We need 120,000 tyres a year for a light toy car whose axles run 25 mm above a smooth floor. The rim has two bead seats of 30 mm diameter, each 2 mm wide and starting 5.2 mm from the wheel's middle, between an inner shoulder 0.6 mm high and an outer one of 0.8 mm; frame blocks begin 14.7 mm inward of that middle. The tyre goes on by hand, must not turn on the rim under a drive force of 0.27 N, and carries up to 50 N when a child leans on the wheel.

The tyre must stretch on and then grip, so it is moulded in TPE. The axle height fixes 50 mm outside.

Each bead is 29.4 mm across, 0.6 mm under its seat, and that stretch holds the tyre against turning. To get on, a bead passes a shoulder of 31.6 mm, a stretch of 7.5 percent, which hands manage. Behind each bead a groove takes the rim's outer shoulder, and the sidewall's lip hides it.

Between the beads the tyre is hollow, with a wall of 3 mm at the tread and sidewalls of 1.3 mm. That saves material. The core is 44 mm across, so each bead stretches by half when the tyre is blown off it, which TPE allows.

The width is 19 mm. The tread has two zigzag grooves, 0.8 mm deep, with 24 notches in each shoulder, formed by four segments that draw outward.

The model, in build123d:

```python
"""Tyre."""

from math import pi, tan
from build123d import *

TYRE_D, TYRE_W = 50, 19
TYRE_WALL, SIDEWALL, TYRE_BLEND = 3, 1.3, 2.5  # the hollow is less than half as wide again as a bead, which is stretched over its core
TREAD_COUNT, TREAD_W, TREAD_CROWN = 24, 16.8, 0.5
TREAD_OFFSET, TREAD_SWING, TREAD_GROOVE, TREAD_DEPTH = 3.4, 0.9, 0.9, 0.8
NOTCH_W, NOTCH_DEPTH = 1.6, 1.3  # the notches run out on the shoulder of the carcass
RIM_D = 30
BEAD_Z, BEAD_W, BEAD_H = 5.2, 2, 2.8  # each bead lies in a seat between a ridge and a flange
FLANGE_H, FLANGE_T = 0.8, 0.8  # the flange stands in a groove of the tyre, under the lip of its sidewall
BEAD_STRETCH = 0.6  # the beads are moulded this much under their seats


def turned(points):
    """A solid about z from (radius, height) corners; a third number rounds that corner."""
    with BuildPart() as body:
        with BuildSketch(Plane.XZ) as section:
            Polygon(*[point[:2] for point in points], align=None)
            for r, z, *blend in points:
                if blend:
                    fillet(section.vertices().sort_by_distance((r, z, 0))[0], *blend)
        revolve(axis=Axis.Z)
    return body.part


def tread_cutter():
    """One pitch of a zigzag groove with its notch in the shoulder, on the +x side of the tyre."""
    floor = TYRE_D / 2 - TREAD_DEPTH
    step = floor * tan(pi / TREAD_COUNT) + 0.25
    crest, trough, half = TREAD_OFFSET + TREAD_SWING, TREAD_OFFSET - TREAD_SWING, TREAD_GROOVE / 2
    with BuildPart() as cutter:
        with BuildSketch(Plane.YZ.offset(floor - 0.1)):
            Polygon((-step, trough - half), (0, crest - half), (step, trough - half), (step, trough + half), (0, crest + half), (-step, trough + half), align=None)
        extrude(amount=2 * TREAD_DEPTH)
        with BuildSketch(Plane.XZ):
            Polygon((floor - 0.2, crest), (TYRE_D / 2 + 1, crest), (TYRE_D / 2 + 1, TYRE_W / 2), (TYRE_D / 2 - NOTCH_DEPTH + 0.1, TYRE_W / 2), align=None)
        extrude(amount=NOTCH_W / 2, both=True)
    return cutter.part


def tyre_room():
    """The hollow, the bore of both beads, and the grooves for the rim's flanges behind the lips of the sidewalls."""
    seat, hollow, inner = RIM_D / 2, TYRE_D / 2 - TYRE_WALL, TYRE_W / 2 - SIDEWALL
    bore, flange, crest = seat - BEAD_STRETCH / 2, BEAD_Z + BEAD_W, seat + FLANGE_H
    side = [(hollow, inner - 0.2, TYRE_BLEND), (seat + BEAD_H, inner), (crest, BEAD_Z), (bore, BEAD_Z), (bore, flange), (crest + 0.15, flange),
            (crest + 0.05, flange + FLANGE_T - 0.15), (seat + 0.3, flange + FLANGE_T + 0.05), (seat - 0.1, TYRE_W / 2), (0, TYRE_W / 2)]
    return turned([*side, *mirrored(side)])


def mirrored(side):
    """The corners of a section's other half, beyond z = 0, in the same sense of rotation."""
    return [(r, -z, *blend) for r, z, *blend in side[::-1]]


r, w, bore = TYRE_D / 2, TYRE_W / 2, RIM_D / 2 - BEAD_STRETCH
edge, shoulder, tread = r - TREAD_CROWN, r - NOTCH_DEPTH, TREAD_W / 2
with BuildPart() as tyre:
    with BuildSketch(Plane.XZ):
        with BuildLine():
            ThreePointArc((edge, 0.6 - tread), (r, 0), (edge, tread - 0.6))
            for side in (1, -1):
                ThreePointArc((edge, side * (tread - 0.6)), (edge - 0.3, side * (tread - 0.2)), (shoulder, side * tread))
                ThreePointArc((shoulder, side * tread), (shoulder - 0.15, side * (w - 0.6)), (shoulder - 0.5, side * (w - 0.35)))
                ThreePointArc((shoulder - 0.5, side * (w - 0.35)), ((r + bore) / 2, side * w), (bore + 1.6, side * (w - 0.4)))
                Line((bore + 1.6, side * (w - 0.4)), (bore, side * (w - 1)))
            Line((bore, 1 - w), (bore, w - 1))
        make_face()
    revolve(axis=Axis.Z)
    add(tyre_room(), mode=Mode.SUBTRACT)
    with PolarLocations(0, TREAD_COUNT):
        add(tread_cutter(), mode=Mode.SUBTRACT)
    with PolarLocations(0, TREAD_COUNT, start_angle=180 / TREAD_COUNT):
        add(tread_cutter().mirror(Plane.XY), mode=Mode.SUBTRACT)

result = tyre.part
```
